Please design the plate that ties an underwater drone together under its top float. Datum: vehicle centre, x to port, y aft. All fixings are M5.

Below: hull saddles (±61, ±130); sonar (±45; −252, −224); corner-thruster posts, screw pairs 20 apart centred on (±100.7, −227.4) and (±96.7, 227.4), turned 35° from y with inner ends toward bow and stern; side posts (±72, ±27); flank floats, screwed up from below (±102; ±97, ±157).

Above: tail post (±27, 224); pillars (±40.5; −201, −81, 74, 224), (0, −54), (0, 16).

Side and tail posts have 34 mm feet that pass the plate. Ducts of 132 mm at (±148, 0) and (0, 300) cross its level, and so do their own feet, 33 wide at 71 from the duct's centre and flared to 84 at 48. The corner ducts, also of 132 mm and 76 long, lie parallel to their posts' screw pairs, with centres at (±163, −271) and (±159, 271), 45 below the plate; at its level they are still 97 wide. The sonar's head, 125 wide, crosses it ahead of y = −274. Two cables rise at (±9.5, −207), and six go down round (0, 210), within x ±27. An M10 tether grip at (72, 242) must lift out with its 3 mm tether.

Floats lie against both faces. Hoisting pulls 270 N on the two centre pillars; carrying lifts each side duct with 135 N, 214 from the centre; corner thrust is 70 N, 45 below. Seawater, with zinc anodes on the hull's frames that protect plate, posts and pillars through their screws; lightweight, 40 yearly.

With floats on both faces, no screw head may stand proud. That settles the thickness: a countersunk M5 head goes 2.9 mm into a 6 mm plate and leaves 3.1 mm under it. The same 6 mm gives the flank floats' threads seven and a half turns. It also bears carrying by the side ducts: 135 N, 142 mm out from the posts' screws, makes 19.2 N m, or 9.6 at each screw. Even if only 20 mm of plate takes that, it sees 80 MPa, and 6061-T6 yields at 240.

I take 6061-T6 plate, laser-cut, then drilled, countersunk from both sides, tapped and hard anodised, with threads and countersinks masked: bare metal under the screws joins plate, posts and pillars to the zinc.

The outline follows its neighbours. It is 161 mm wide between the side ducts, 5.5 mm clear of each shell, and spreads to about 242 mm to reach the corner posts. Notches let the side and tail posts' feet through. Left square, the notches' outer corners would stand only 0.1 mm from the ducts' flared feet, which the tolerances of plate and duct would use up. All six corners are therefore cut off by 3 mm at 45°, which leaves about 2 mm. Windows between the screw lines pass the cables and take out about 0.55 kg of metal. Less the 0.2 kg of water that it would displace, that is 0.35 kg that would otherwise have to be floated.

The tether grip sits in a 10.6 mm hole with a 5 mm slot to the edge. With its nut off, the grip lifts out and the tether leaves sideways.

The model, in build123d:

```python
"""Deck. x is to port, y aft; its underside lies on z = 0, while DECK_Z and the other heights count from the floor."""

import math
from build123d import *

SIDES = (1, -1)  # port, starboard
UP = Vector(0, 0, 1)
DOWN = Vector(0, 0, -1)
FORE = Vector(0, -1, 0)
BELOW = (Align.CENTER, Align.CENTER, Align.MAX)
CLEAR = {2: 2.4, 3: 3.4, 4: 4.5, 5: 5.5}
SUNK_HEAD = 2.24  # ISO 10642, times the thread
PORT_THREAD = 10
TOE = 35
BOW_X, STERN_X, LEVEL_Y, LEVEL_Z = 163, 159, 271, 141
SIDE_X = 148
TAIL_Y = 300
PAD_X = 71
PAD_PITCH = (22, 44)
PAD_W = PAD_PITCH[0] + 12
DECK_Z, DECK_T, DECK_W = 186, 6, 80.5
DECK_TOP = DECK_Z + DECK_T
POST_T = 10
LONG_POST = (32, DECK_Z - LEVEL_Z, 20)  # width at the deck, rise from the pad's centre, pitch of the deck screws
SHORT_POST = (65, 16, 54)
DECK_NOTCH = (POST_T + 6, PAD_W + 7)  # a short post's pad and the heads of its screws reach through the deck
NOTCH_CORNER = 3  # cut off the notches' outer corners at 45 degrees, clear of the ducts' flared feet
NOTCH_FLARE = DECK_NOTCH[1] / 2 + NOTCH_CORNER - (DECK_W + PAD_X - SIDE_X)  # half the width between these cuts, level with the end of the duct's foot
DECK_OUTLINE = [(66, -270), (92, -256), (121, -214), (114, -76), (DECK_W, -42), (DECK_W, 42), (114, 76), (117, 214), (74, 275), (62, 275), (50, 252), (24, 232.5)]
WING_WINDOWS = [(side * x, end * y, *size) for x, y, *size in ((75, 98, 36, 40), (90, 134, 28, 18), (73, 177, 40, 54)) for side in SIDES for end in SIDES]  # the float fills these
DECK_WINDOWS = [(0, -205, 56, 100), (0, -106, 56, 72), (0, 68, 56, 70), (0, 143, 56, 54), (0, 199, 64, 32), *WING_WINDOWS]
FRAME_Y = (-130, 130)
SADDLE_SCREW_X = 61
SONAR_SCREWS = [(side * 45, y) for side in SIDES for y in (-252, -224)]
FLANK_X = 102
FLANK_Y = 127
FLANK_PITCH = 60
RAIL_X = 51
RAIL_T = 6
BOW_RAIL, STERN_RAIL = (-141, 198, 4, 120), (149, 232, 5, 150)  # middle, length, windows, pitch of the screws
RAIL_FOOT_W = 15
RAIL_SCREW_X = RAIL_X - RAIL_T / 2 - RAIL_FOOT_W / 2
BLOCK_SCREW_Y = (-54, 16)
TETHER_X = 72
TETHER_Y = 242
TETHER_SLOT = 5
TETHER_SLOT_ANGLE = 50


def place(point, way=UP, across=None):
    """A place with its z along way, and its x along across."""
    way = Vector(way).normalized()
    return Location(Plane(point, across or (Vector(0, 1, 0) if abs(way.X) > 0.9 else Vector(1, 0, 0) - way * way.X), way))


def mirrored(half):
    """A port outline with its starboard half."""
    return [*half, *((-x, y) for x, y in reversed(half))]


def hole(d, depth):
    Cylinder(d / 2, depth, align=BELOW, mode=Mode.SUBTRACT)


def sunk(d, depth):
    """A clearance hole for an ISO 10642 screw."""
    hole(CLEAR[d], depth)
    Cone(0, SUNK_HEAD * d / 2, SUNK_HEAD * d / 2, align=BELOW, mode=Mode.SUBTRACT)


SIN, COS = math.sin(math.radians(TOE)), math.cos(math.radians(TOE))
THRUSTERS = [
    *[place((side * x, end * LEVEL_Y, LEVEL_Z), (side * end * SIN, -COS, 0), Vector(-side * COS, -end * SIN, 0)) for x, end in ((BOW_X, -1), (STERN_X, 1)) for side in SIDES],
    *[place((side * SIDE_X, 0, DECK_Z - SHORT_POST[1]), UP, Vector(-side, 0, 0)) for side in SIDES],
    place((0, TAIL_Y, DECK_TOP + SHORT_POST[1]), UP, FORE),
]
POSTS = [place((at * Pos(PAD_X, 0, 0)).position, DOWN if k == 6 else UP, at.x_axis.direction) for k, at in enumerate(THRUSTERS)]
POST_SIZES = [LONG_POST] * 4 + [SHORT_POST] * 3
POST_SCREWS = [at * Pos(POST_T / 2, side * pitch / 2, rise + DECK_T) for at, (_, rise, pitch) in zip(POSTS, POST_SIZES) for side in SIDES]
PILLARS = [*[(side * RAIL_SCREW_X, rail[0] + end * rail[3] / 2) for rail in (BOW_RAIL, STERN_RAIL) for side in SIDES for end in SIDES], *[(0, y) for y in BLOCK_SCREW_Y]]
FLANK_SCREWS = [(side * FLANK_X, end * FLANK_Y + way * FLANK_PITCH / 2) for side in SIDES for end in SIDES for way in SIDES]
SADDLE_SCREWS = [(side * SADDLE_SCREW_X, y) for y in FRAME_Y for side in SIDES]


def deck_plan(margin=0):
    with BuildSketch() as plan:
        Polygon(*mirrored(DECK_OUTLINE), align=None)
        if margin:
            offset(amount=margin, kind=Kind.INTERSECTION)
        fillet(plan.vertices(), 8)
    return plan.sketch


def tether_way(d):
    """A hole that is open outboard and aft: with its nut off the grip lifts out, and the tether leaves sideways with its plug on."""
    with BuildSketch() as way:
        with Locations((TETHER_X, TETHER_Y)):
            Circle(d / 2)
            Rectangle(60, TETHER_SLOT, rotation=TETHER_SLOT_ANGLE, align=(Align.MIN, Align.CENTER))
    return way.sketch


DECK_SCREWS = [*[Pos(x, y, DECK_TOP) for x, y in SADDLE_SCREWS + SONAR_SCREWS], *POST_SCREWS, *[place((x, y, DECK_Z), DOWN) for x, y in PILLARS]]

with BuildPart() as deck:
    with BuildSketch():
        add(deck_plan())
        for x, y, width, length in DECK_WINDOWS:
            with Locations((x, y)):
                RectangleRounded(width, length, 6, mode=Mode.SUBTRACT)
        with Locations(*[Pos(at.position.X, at.position.Y) * Rot(0, 0, turn) for at, turn in zip(POSTS[4:], (0, 180, 90))]):  # x toward the duct
            RectangleRounded(2 * DECK_NOTCH[0], DECK_NOTCH[1], 1, mode=Mode.SUBTRACT)
            Polygon((0, -NOTCH_FLARE), (DECK_NOTCH[0], -NOTCH_FLARE - DECK_NOTCH[0]), (DECK_NOTCH[0], NOTCH_FLARE + DECK_NOTCH[0]), (0, NOTCH_FLARE), align=None, mode=Mode.SUBTRACT)
        add(tether_way(PORT_THREAD + 0.6), mode=Mode.SUBTRACT)
    extrude(amount=DECK_T)
    with Locations(*[Pos(0, 0, -DECK_Z) * at for at in DECK_SCREWS]):
        sunk(5, DECK_T)
    with Locations(*[(x, y, DECK_T) for x, y in FLANK_SCREWS]):
        hole(5, DECK_T)

result = deck.part
```
